- Fixed axle for two plastic gears in a small servo.
- Datum: floor of its lower seat, heights in mm.
- Lower seat: 0.97 bore in ABS, from 0 to 1.67, a light press.
- Upper socket: 0.98 bore in ABS, mouth at 8.80, blind floor at 10.10.
- Both gears have 1.00 bores and turn between seat and socket, greased, at up to about 6,000 rpm.
- Worst load: 21 N sideways at height 7.05, from the output mesh. Bending must stay small against the 0.02 allowed on the gears' centre distance.
- Damp air, no regreasing.
- 500,000 a year.

A pin of 0.98 mm gives the 1.00 mm gear bores 0.02 mm of running play and grips the lower seat by 0.01 mm, too little to craze the ABS. At 10 mm long it leaves 0.1 mm under the upper floor. The two floors shut it in, so it needs no head or groove.

Taken as simply supported over 7.13 mm, the 21 N load gives about 28 N mm. Divided by a section modulus of 0.092 mm³, that is about 300 MPa. The pin bends about 0.01 mm, mostly square to the line of centres. The 20° teeth turn only 0.01 × sin 20° = 0.003 mm of that into centre distance, about a sixth of the 0.02 allowed. Hardened stainless 420 carries this and resists damp.

It is cropped from wire with its 0.1 mm end chamfers formed in the same blow, then hardened, ground without centres and tumbled. The chamfers guide it into the seat, and both ends are alike, so it can't go in upside down.

The part in build123d (millimetres):

```python
"""Gear pin."""

from build123d import *

RUNNING_PLAY = 0.02
PIN_BORE = 1
PIN_L = 10
PIN_CHAMFER = 0.1
PIN_D = PIN_BORE - RUNNING_PLAY  # the upper socket has the same size
FOOT = (Align.CENTER, Align.CENTER, Align.MIN)

with BuildPart() as pin:
    Cylinder(PIN_D / 2, PIN_L, align=FOOT)
    chamfer(pin.edges().filter_by(GeomType.CIRCLE), PIN_CHAMFER)

result = pin.part
```
